In a travelling portal, a hoist post stands beside each outer post, and this part braces the two near their tops. Their facing sides are 530 mm apart, and both posts are 150 mm deep along the travel. On the hoist post's other side a beam 80 mm wide and 160 mm high arrives with its middle 2490 mm above the floor, flush with the posts' rear faces. The outer post ends at 2575 mm, and cables pass below 2400 mm. If the portal runs into its shock absorbers, the hanging load pushes each hoist post along the travel with about 3.5 kN. The place is dry and indoors. Each portal has two, so 120 are needed a year.

The push runs along the travel, so the strut works as a short beam lying on its side, held at both ends. I choose box tube 80 x 160 x 5 mm in S355, the size of the beam that meets the hoist post from the other side. Forces then pass straight through the post, and both pieces come from one stock section.

With both ends welded, 3.5 kN over 530 mm gives 3.5 x 0.53 / 2 = 0.93 kN m, or 15 MPa across the 80 mm width. Stiffness matters more than strength here, and the 160 mm height gives long welds on both posts. The tube reaches from 2410 to 2570 mm, so it clears the cables and stays below the outer post's top. It is sawn square to 530 mm and painted after welding.

The part in CadQuery (millimetres):

```python
"""Head strut. x runs from one post to the other, y along the travel, z up; the origin is the middle of one sawn end, 2490 mm above the floor."""

import cadquery as cq

# Sections: w across, h high, wall
INNER = 1330
HOIST_POST = (180, 150, 6)
HOIST_Y = 710
HEAD_BEAM = (80, 160, 5)

length = INNER - HOIST_Y - HOIST_POST[0] / 2

w, h, wall = HEAD_BEAM
outer = cq.Workplane("YZ").rect(w, h).extrude(length).edges("|X").fillet(2 * wall)
bore = cq.Workplane("YZ").rect(w - 2 * wall, h - 2 * wall).extrude(length).edges("|X").fillet(wall)

result = outer.cut(bore)
```
